The works of a bench instrument slide into its cabinet as a drawer. A switch on the drawer cuts the high voltage as soon as the drawer is pulled, so something fixed to the cabinet must press that switch when the drawer is home. Distances are forward from the inner face of the rear wall; heights are from the bench.
- Rear wall: 1.2 mm steel sheet, lower edge 55 mm high.
- Switch plunger: 3.2 mm across, centred 67.65 mm high, to be held with its tip at 14 mm. It pushes back with about 2 N.
- Switch case: ends at 14.95 mm.
- Drawer deck: its top, at 62 mm, runs in under this part almost to the wall. A 0.5 mm insulating sheet lies on it under the switch and ends at 11.9 mm.
- The drawer has a little side play, and the switch must open within 2 mm of travel.
- Indoor use; 400 cabinets a year, one in each.

A Z of 1.2 mm DC01 sheet does this with a laser-cut strip and two bends. It is the same kind and gauge of steel as the rear wall, so the two spot-weld evenly.

The front leg's face stands 14 mm off the wall, where the plunger has to stop. It is 16 mm wide, which leaves 6.4 mm on each side of the plunger for the drawer's play. Its lower edge is at 63.5 mm, so the deck passes 1.5 mm beneath, and the insulating sheet on it 1 mm.

The rear leg goes up from the web to 93 mm instead of down. It therefore isn't hidden behind the front leg, and a welding electrode reaches it from inside the cabinet.

The plunger's 2 N acts 9.4 mm below the web. Over a section of 16 × 1.2²/6 mm³ that bends the web with 5 MPa, so the leg stays put and the switching point with it.

CAD program (CadQuery, mm):

```python
"""Striker. A Z on the rear wall that presses the interlock when the chassis is home"""

import cadquery as cq

CASE_T = 1.2
STRIKER_REACH, STRIKER_W, STRIKER_Z = 14, 16, (63.5, 77, 93)

t = CASE_T
low, web, high = STRIKER_Z
under, over = web - t / 2, web + t / 2

striker = (
    cq.Workplane("XZ")
    .polyline([
        (-STRIKER_REACH, low),
        (t - STRIKER_REACH, low),
        (t - STRIKER_REACH, under),
        (0, under),
        (0, high),
        (-t, high),
        (-t, over),
        (-STRIKER_REACH, over),
    ])
    .close()
    .extrude(STRIKER_W / 2, both=True)
)

# Each bend has radius t inside and 2 * t outside
for x, z, radius in (
    (t - STRIKER_REACH, under, t),
    (-STRIKER_REACH, over, 2 * t),
    (-t, over, t),
    (0, under, 2 * t),
):
    striker = striker.edges("|Y").edges(cq.selectors.NearestToPointSelector((x, 0, z))).fillet(radius)

result = striker
```
